When a breaker opens on a fault of up to 6 kA, one foot of the arc must leave the moving contact and travel to the rear of a stack of steel plates. This part leads it there. It also carries the overload release, which has its own path for the load current. 500,000 a year.

Origin at the lower rear corner of the stack, x forward, y up. The stack is 12 mm high and 5.6 mm wide, in a chamber 7.3 mm wide. The open contact's end is at (12.4, -18.8). The fixed contact has a rounded corner of 2.2 mm radius about (12.5, -8.8), and must stay at least 4 mm away. The release's bracket is welded on from below at y = -20, from x = 5 to 8.3. Its setting screw pushes up at (-5.2, -20), and that point must not creep.

This part carries heavy current only while the arc burns, a few milliseconds, so it can be steel. Steel also gives the setting screw a seat that does not creep. I use DC01, 1 mm thick and 6 mm wide, bent in a progressive die with 0.8 mm inside radii and nickel-plated.

The front face stands 2.1 mm behind the open contact, so the arc jumps across easily. From there a ramp of about 43° leads up and back. It passes the fixed contact's corner at 4.7 mm, above the 4 mm limit. The last stretch rises vertically 0.8 mm behind the stack and ends level with its top.

At the bottom the strip turns back into a flat foot, 18 mm long over the bend. Its underside takes both the bracket's weld and the screw, so the release is set between two places on the same steel face.

The part in build123d (millimetres):

```python
"""Line runner. The lower rear corner of the stack lies at x = 18.7, y = 48 here; z = 0 is the middle of the strip's width."""

from build123d import *

RUNNER_T = 1
RUNNER_W = 6
RUNNER_R = 0.8
FOOT_X = 11
FOOT_Y = 28.5
LINE_RUNNER = [(17.4, 60), (17.4, 42), (28.5, 31.5), (28.5, FOOT_Y), (FOOT_X, FOOT_Y)]


def rounded(*corners):
    """A polygon, counter-clockwise; a third number rounds its corner."""
    with BuildSketch() as sketch:
        Polygon(*[c[:2] for c in corners], align=None)
        for x, y, *radius in corners:
            if radius:
                fillet(sketch.vertices().sort_by_distance((x, y, 0))[0], radius[0])
    return sketch.sketch


def band(path, thickness, radius=0.2):
    """A strip or rib seen on edge, with this radius inside its bends."""
    ways = [(Vector(b) - a).normalized() for a, b in zip(path, path[1:])]
    left, right = [], []
    for point, before, after in zip(path, ways[:1] + ways, ways + ways[-1:]):
        mitre = (before + after).rotate(Axis.Z, 90) * thickness / 2 / (1 + before.dot(after))
        turn = before.cross(after).Z
        for edge, side in ((left, 1), (right, -1)):
            corner = mitre * side + point
            edge.append((corner.X, corner.Y, radius + thickness * (turn * side < 0)) if turn else (corner.X, corner.Y))
    return rounded(*right, *left[::-1])


def prism(sketch, z0, z1, taper=0):
    """The sketch from z0 to z1; with a taper it narrows toward z1."""
    solids = []
    for face in sketch.faces():
        with BuildPart() as part:
            extrude(face, abs(z1 - z0), dir=(0, 0, z1 - z0))
            if taper:
                draft(part.faces().filter_by(Plane.XY, reverse=True), Plane.XY, taper if z1 > z0 else -taper)
        solids.append(Pos(0, 0, z0) * part.solid())
    return Part(solids)


path = LINE_RUNNER
thickness = RUNNER_T
width = RUNNER_W
radius = RUNNER_R

result = prism(band(path, thickness, radius), -width / 2, width / 2)
```
